- Closes the electronics case of a robot arm's controller, inside a spacecraft.
- Datum: the middle of the case's open rim.
- Case: outside 148 x 130 mm with 6 mm corner radii, walls 3 mm. Four M3 threads, 10 mm deep, at ±69.5 and ±60.5 mm.
- The circuit board's top lies 22.4 mm below the rim.
- Load: only its own weight, at 20 g during launch.
- Vacuum; the lid comes off for service on the ground.
- One a year.

Nothing rests on this lid, so it can be a flat sheet. In 2 mm aluminium it weighs 148 x 130 x 2 x 2.68e-6 = 0.10 kg, which is 20 N at 20 g, or 5 N a screw.

I cut it by laser from 5052, with the case's own outline and corners, so no edge stands out. Four 3.4 mm holes pass the M3 screws. An M3 x 8 leaves 6 mm of thread in the case.

A milled lid with a locating rim would add a setup and gain nothing, since the four screws place it well enough. The board is 22 mm below, so the underside needs no relief.

The model, in build123d:

```python
"""Controller lid."""

from build123d import *

CASE = (148, 130, 36)
CASE_LID = 2
CLEAR = {3: 3.4, 4: 4.5, 5: 5.5, 6: 6.6, 8: 9}
DOWN = (Align.CENTER, Align.CENTER, Align.MAX)


def corners(a, b, z=0):
    return [Pos(sx * a / 2, sy * b / 2, z) for sx in (-1, 1) for sy in (-1, 1)]


def holes(places, diameter, depth):
    """Holes sunk from each place, against the way it looks."""
    with Locations(*places):
        Cylinder(diameter / 2, depth, align=DOWN, mode=Mode.SUBTRACT)


def case_screws(z):
    return corners(CASE[0] - 9, CASE[1] - 9, z)


with BuildPart() as lid:
    with BuildSketch():
        RectangleRounded(*CASE[:2], 6)
    extrude(amount=CASE_LID)
    holes(case_screws(CASE_LID), CLEAR[3], CASE_LID)

result = lid.part
```
